Two of these stand on a drum trolley's deck and keep the drum's bottom rim from sliding back, each taking up to 250 N sideways when the load is tilted; that makes 6,000 a year. Each is held by an M6 × 16 carriage bolt that comes up through a 6.5 mm slot in the 2 mm deck, so that, measured from the deck's top face, the bolt's 6 mm square neck ends at 2 mm and its tip at 14 mm. The user shifts the stop along the slot for another drum size and tightens it from above with an ordinary spanner, in oily, damp surroundings.

If the post is itself the nut, one spanner does the job from above and no loose nut can get lost. So it is hexagon bar, 14 mm across flats, in S235, sawn and then turned and tapped. It stands 27 mm high.

At 4 N m the M6 bolt pulls with about 3.3 kN. Post and bolt head each grip the deck, so at a friction of 0.1 the post slips at about 660 N, over twice the load.

The bolt's neck is 8.5 mm across its corners and stands 2 mm above the deck. A relief 9 mm wide and 3.5 mm deep clears it, so the post bears on the deck and not on the neck. Above the relief, 10.5 mm of thread is engaged. The thread runs to 16 mm, past the bolt's tip, and the drill to 19 mm, which gives the tap room. The top is closed and its corners are crowned by about 1.1 mm. The finish is zinc.

The model, in CadQuery:

```python
"""Side stop."""

import math

import cadquery as cq

STOP_AF, STOP_H, STOP_CHAMFER = 14, 27, 1.2
BOLT_D = 6
STOP_THREAD_L, STOP_DRILL_D, STOP_DRILL_L, RELIEF_D, RELIEF_L = 16, 5, 19, 9, 3.5  # the relief clears the bolt's neck

# crown
crown = (
    cq.Workplane("XZ")
    .polyline([
        (STOP_AF / 2, STOP_H),
        (STOP_AF / 2 + STOP_CHAMFER, STOP_H - STOP_CHAMFER),
        (STOP_AF / 2 + STOP_CHAMFER, STOP_H),
    ])
    .close()
    .revolve(360, (0, 0, 0), (0, 1, 0))
)

stop = (
    cq.Workplane("XY")
    .polygon(6, STOP_AF / math.cos(math.pi / 6))
    .extrude(STOP_H)
    .cut(crown)
    .faces("<Z").workplane()
    .cboreHole(BOLT_D, RELIEF_D, RELIEF_L, STOP_THREAD_L)
    .faces("<Z").workplane()
    .hole(STOP_DRILL_D, STOP_DRILL_L)
)

result = stop
```
